A hollow reducer turns a robot on its base, and a 30 mm cable bundle passes up its middle, twisting half a turn each way. A fixed lining must keep the reducer's oil away from the cables. Heights count from the base's joint face, where the way up from below is 107.95 mm wide. The reducer's hub has a recess there, 139 mm across and 6 mm deep, then a step for a 120 × 3 mm O-ring and a bore of 120.1 mm. From 205 to 217 mm up, a 120 mm rotary seal in the turning frame runs on the lining at up to 130°/s. A rubber cable mouth pushes 14 mm into the top end. Make 800 a year.

This is a seal's running face as much as a lining, so I turn it from C45 tube. The outside is 120 mm for both O-ring and rotary seal. At 130°/s the surface moves at 2.27 rad/s × 60 mm = 136 mm/s, which is slow for a lip seal. Even so, a face left as turned won't do: its fine spiral carries oil past the lip in one direction of turning. So the top 25 mm is plunge-ground to Ra 0.2 to 0.8 µm. The whole outside is held to 120 h11, which also lets it into the hub's 120.1 mm bore.

A collar 138 mm across and 5.9 ± 0.05 mm thick sits in the hub's recess. The base's face closes under it, so the pipe is held without screws of its own. A full 6 mm in the 6 mm recess would leave nothing for tolerance: a collar 0.1 mm too thick would hold the hub off the base. The O-ring above the collar takes up the 0.05 to 0.15 mm of slack.

The bore is 107.95 mm, level with the way below, so no ledge stands in the cables' way, and the wall is 6 mm. The pipe is 221 mm long and ends 4 mm above the seal. It comes up from below, against the lip, and a seal of this size wants an end 114.5 mm across or less to lead the lip on safely. A 1.5 mm chamfer would leave 117 mm, so the top has a taper 2.75 mm deep and 5 mm long: 120 − 2 × 2.75 = 114.5 mm. The taper starts 216 mm up, still above the lip, which lies at the seal's lower, oily side. The finish is blackened, before the grinding, so that the lip runs on the ground steel itself.

The part in CadQuery (millimetres):

```python
"""Cable pipe."""

import cadquery as cq

HUB_Z = 221
TABLE_TOP = 440
PIPE_D = 120
PIPE_BORE = 107.95

PIPE_COLLAR = (138, 5.9)  # 5.85 to 5.95 thick, in a recess 6 deep
PIPE_TOP = TABLE_TOP + 2 - HUB_Z
TAPER, TAPER_LENGTH = 5.5, 5  # leads the seal's lip on: off the diameter, and over what length
EDGE = 1.5

collar_d, collar_top = PIPE_COLLAR
bore_r, collar_r, pipe_r = PIPE_BORE / 2, collar_d / 2, PIPE_D / 2

# Outside 120 h11; the top 25 is plunge-ground to Ra 0.2 to 0.8 after blackening, for the rotary seal
result = (
    cq.Workplane("XZ")
    .polyline([
        (bore_r + EDGE, 0),
        (collar_r - EDGE, 0),
        (collar_r, EDGE),
        (collar_r, collar_top - EDGE),
        (collar_r - EDGE, collar_top),
        (pipe_r, collar_top),
        (pipe_r, PIPE_TOP - TAPER_LENGTH),
        (pipe_r - TAPER / 2, PIPE_TOP),
        (bore_r + EDGE, PIPE_TOP),
        (bore_r, PIPE_TOP - EDGE),
        (bore_r, EDGE),
    ])
    .close()
    .revolve(360, (0, 0, 0), (0, 1, 0))
)
```
